This lid closes the case of a bench and rack instrument, and people lean on it. Datum: centre of the seam plane; y rearward, z up, mm.

- Base rim: 289.3 x 220. Tongues 1 wide and 3 high stand at x ±142.45 to ±143.45, y −96 to 90.
- Base posts end at z 0 at (±123,−70) and (±123,50); M3 screws reach 5 mm above them.
- A steel chassis lid has its top at z 0. Screw heads, 5.6 across and 2.4 high, stand on it at x ±135.25, y −43.5, 14.5, 72.5, and at x ±38, ±114, y −91.75.
- Front and rear panels, 282.5 wide, reach z 9; their outer faces are at y ±100.
- Rack bay: nothing above z 12.9.
- No screws or openings in the top.
- 150 N from a hand anywhere; 30 N from a second unit on four feet.
- Indoors, 3,000 a year.

A plain top with 150 N on it, and only 12.9 mm of height, rules out a stiff free-standing roof. I let the steel lid below share the load.

The part is injection moulded in ABS V0, 12 mm high with a 2.5 mm roof. Seven ribs run from side to side at 29 mm pitch, which keeps them clear of the screw heads. They are 9 mm deep and end 0.5 mm above the steel, so they bear on it once the roof gives. At 1.3 mm their roots are about half the roof's thickness, which limits sink marks.

Rebates in the side walls take the tongues, with 0.15 mm to the wall outside and to the ribs' ends inside; these ends are bevelled to lead the tongues in. Four 8 mm bosses with 4 mm bores meet the posts and take threaded inserts. The bores stop at the roof's underside, so the full 2.5 mm remains above them.

Front and rear are open for the panels. A small land without draft on the rear rim takes the gate.

The model, in CadQuery:

```python
"""Top cover."""

import math

import cadquery as cq

CASE_W = 289.3
CASE_D = 220
COVER_H = 12
WALL = 2.5
SIDE_WALL = 2.2
EDGE_R = 1
INSIDE_R = 0.8
ROOT_R = 0.7
FINE_DRAFT, DRAFT = 0.5, 1  # degrees
PLAY = 0.3
TONGUE_W, TONGUE_L, TONGUE_H, TONGUE_Y = 1, 186, 3, -3  # lap of the seam, off centre so that the cover fits one way only
GATE_W, GATE_H = 12, 1.4  # a land without draft on the cover's rear rim, where its gate is cut off
POSTS = [(x, y) for x in (-123, 123) for y in (-70, 50)]  # the cover's screws go up inside them
BOSS_D = 8
RIBS, RIB_W, RIB_H, RIB_PITCH, RIB_LEAD = 7, 1.3, 9, 29, 2.5
ROOM_X = CASE_W / 2 - SIDE_WALL
INSERT_D = 4


def cover_room():
    """The room under the cover, from the seam up."""
    height = COVER_H - WALL
    section = cq.Sketch().trapezoid(2 * ROOM_X, height, 90 - DRAFT).vertices(">Y").fillet(INSIDE_R)
    return cq.Workplane("XZ", origin=(0, 0, height / 2)).placeSketch(section).extrude(CASE_D, both=True)


def cover_ribs():
    """Ribs from side to side, which bear on the screen lid under load; their bevelled ends catch the base's tongues."""
    root_z = COVER_H - WALL
    length = 2 * ROOM_X + TONGUE_W
    width = RIBS * RIB_PITCH
    section = cq.Sketch().rarray(RIB_PITCH, 1, RIBS, 1).trapezoid(RIB_W, RIB_H, 90 - DRAFT)
    blades = (
        cq.Workplane(cq.Plane((0, 0, root_z - RIB_H / 2), (0, 1, 0), (-1, 0, 0)))
        .placeSketch(section)
        .extrude(length / 2, both=True)
    )
    bevels = (
        cq.Workplane("XZ")
        .rarray(2 * ROOM_X, 1, 2, 1)
        .polygon(4, RIB_LEAD * math.sqrt(2))
        .extrude(CASE_D / 2, both=True)
    )
    roots = cq.selectors.BoxSelector((-1, 1 - width / 2, root_z - 0.1), (1, width / 2 - 1, root_z + 0.1))
    return (
        cq.Workplane("XY", origin=(0, 0, root_z))
        .box(length, width, WALL / 2, centered=(True, True, False))
        .union(blades)
        .edges(roots)
        .fillet(ROOT_R)
        .cut(bevels)
    )


room, ribs = cover_room(), cover_ribs()
outline = cq.Sketch().rect(CASE_W, CASE_D).vertices().fillet(1.5 * EDGE_R)
gate = cq.Workplane("XY", origin=(0, (CASE_D - WALL) / 2, COVER_H - WALL)).box(
    GATE_W, WALL, GATE_H, centered=(True, True, False)
)
grooves = (
    cq.Workplane("XY", origin=(0, TONGUE_Y, 0))
    .rarray(2 * ROOM_X + TONGUE_W, 1, 2, 1)
    .rect(TONGUE_W + PLAY, TONGUE_L + 2 * PLAY)
    .extrude(TONGUE_H + PLAY, taper=DRAFT)
)
bosses = (
    cq.Workplane("XY", origin=(0, 0, COVER_H - WALL))
    .pushPoints(POSTS)
    .circle(BOSS_D / 2)
    .extrude(WALL - COVER_H, taper=FINE_DRAFT)
)
inserts = cq.Workplane("XY").pushPoints(POSTS).circle(INSERT_D / 2).extrude(COVER_H - WALL)

cover = (
    cq.Workplane("XY")
    .placeSketch(outline)
    .extrude(COVER_H, taper=FINE_DRAFT)
    .faces(">Z")
    .edges()
    .fillet(EDGE_R)
    .cut(room)
    .union(ribs)
    .union(gate)
    .cut(grooves)
    .union(bosses)
    .edges(cq.selectors.RadiusNthSelector(-1))  # the bosses' roots
    .fillet(ROOT_R)
    .cut(inserts)
)

result = cover
```
